- Closes the side of a rover's box against rain and mud, outside a structural frame that carries the wheel drive.
- Datum: axle centre; y along the box, z up.
- It fits inside a bent hull: faces at y ±145.0, floor at z −51.0, top z 217.7, slopes at 50° from z 55. The slopes may be half a millimetre out.
- The drive's pilot, 66 mm in diameter and 5 mm long, passes the plate and must still enter the frame by 3 mm. Four M6 screws sit on an 82 mm circle at 45°, and a 5 mm dowel at z 41. A 98 mm flange clamps the plate.
- Two sensor stations at y ±108: sonar cans of 16 mm, 26 apart, at z 191; infrared lenses of 7 mm, 24 apart, at z 165. Behind each station a plastic carrier, 52 mm wide and from z 153 to 201.5, is bonded to the plate and seals round the cans. A 36 × 16 mm acrylic pane, bonded behind the plate too, shuts the infrared openings.
- The tyre runs 10 mm outside.
- 125 a year.

The frame behind carries the loads, so this piece only has to seal and lie flat. The pilot limits its thickness: 1.9 mm leaves 3.1 mm of pilot in the frame.

It is laser cut from 5052-H32 and bonded to the frame, so it needs no screws of its own. The drive's hole is 66.8 mm, wide enough that the frame alone centres the drive. The screw and dowel holes have play for the same reason.

The outline keeps 0.2 mm from the hull's faces and floor, for powder and sealant. Along the slopes it keeps 0.6 mm, which takes up the bending error.

At each station one 43 × 17 mm slot clears both sonar cans. Two 10 mm square windows serve the infrared lenses. The plate is powder coated.

CAD program (build123d, mm):

```python
"""Side plate, drawn flat about the axle's centre: x runs along the box (the brief's y), y up (its z), and z outward from the frame."""

import math
from build123d import *

BOX_L = 296
BOX_TOP = 222
KNEE_Z = 54
FLOOR_Z, BELLY_ANGLE = -54, 50  # belly
SHEET = 3.04
SKIN = 1.9
SLOPE_GAP, SKIN_GAP = 0.6, 0.2  # room for the error of the hull's bends, for powder and for sealant
BEND_R = SHEET  # rounds the boxes' edges
LID_T = 2.28
GASKET_GAP = 2
LID_Z = BOX_TOP - LID_T
WALL_TOP = LID_Z - GASKET_GAP
FLOOR_Y = BOX_L / 2 - (KNEE_Z - FLOOR_Z) / math.tan(math.radians(BELLY_ANGLE))
SONAR_Z = 191
SONAR_SLOT = (43, 17)
RANGER_Z, RANGER_PITCH, RANGER_WINDOW = 165, 24, 10
SIDE_SENSOR_Y = 108
SWITCH_THREAD = 22
CLEAR = {3: 3.4, 4: 4.5, 5: 5.5, 6: 6.6, 8: 9}
DOWEL_D = 5
CARTRIDGE_PILOT = 66
CARTRIDGE_PCD = 82
CARTRIDGE_DOWEL = (0, CARTRIDGE_PCD / 2)


def sin(angle):
    return math.sin(math.radians(angle))


def cos(angle):
    return math.cos(math.radians(angle))


def ring(pcd, count=4, start=45):
    """Points on a bolt circle."""
    return [(pcd / 2 * cos(start + 360 * k / count), pcd / 2 * sin(start + 360 * k / count)) for k in range(count)]


def rounded(corners):
    """A face from corners (x, y) or (x, y, radius)."""
    with BuildSketch() as outline:
        Polygon(*[c[:2] for c in corners], align=None)
        for x, y, radius in (c for c in corners if len(c) == 3):
            fillet(outline.vertices().sort_by_distance((x, y, 0))[0], radius)
    face = outline.face()
    return face if face.normal_at().Z > 0 else -face


def mirrored(half):
    """Corners of an outline's other half."""
    return [(-x, *rest) for x, *rest in half[::-1]]


def crossing(first, second):
    """Where two lines meet; each is the angle of its normal and its distance from the origin."""
    (a, p), (b, q) = first, second
    return (p * sin(b) - q * sin(a)) / sin(b - a), (q * cos(a) - p * cos(b)) / sin(b - a)


def sensor_openings(places):
    """A slot for the sonar's cans and two windows for the infrared ranger, at each place along a wall."""
    with BuildSketch() as openings:
        with Locations(*[(u, SONAR_Z) for u in places]):
            SlotOverall(*SONAR_SLOT)
        with Locations(*[(u + s * RANGER_PITCH / 2, RANGER_Z) for u in places for s in (-1, 1)]):
            RectangleRounded(RANGER_WINDOW, RANGER_WINDOW, 1)
    return openings.sketch


def slope_line(inset):
    return BELLY_ANGLE - 90, FLOOR_Y * sin(BELLY_ANGLE) - FLOOR_Z * cos(BELLY_ANGLE) - inset


def side_view(inset, slope_inset, radius):
    """A box seen from its side: faces and floor lie by one inset inside the hull's skin, the slopes by the other."""
    slope = slope_line(slope_inset)
    half = [(BOX_L / 2 - inset, WALL_TOP), (*crossing((0, BOX_L / 2 - inset), slope), radius), (*crossing((90, FLOOR_Z + inset), slope), radius)]
    return rounded(half + mirrored(half))


switches = ()

with BuildPart() as part:
    with BuildSketch():
        add(side_view(SHEET + SKIN_GAP, SHEET + SLOPE_GAP, BEND_R))
        add(sensor_openings((-SIDE_SENSOR_Y, SIDE_SENSOR_Y)), mode=Mode.SUBTRACT)
        Circle(CARTRIDGE_PILOT / 2 + 0.4, mode=Mode.SUBTRACT)
        for spots, diameter in ((ring(CARTRIDGE_PCD), CLEAR[6]), ([CARTRIDGE_DOWEL], DOWEL_D + 0.4), (switches, SWITCH_THREAD + 0.3)):
            for spot in spots:
                with Locations(spot):
                    Circle(diameter / 2, mode=Mode.SUBTRACT)
    extrude(amount=SKIN)

result = part.part
```
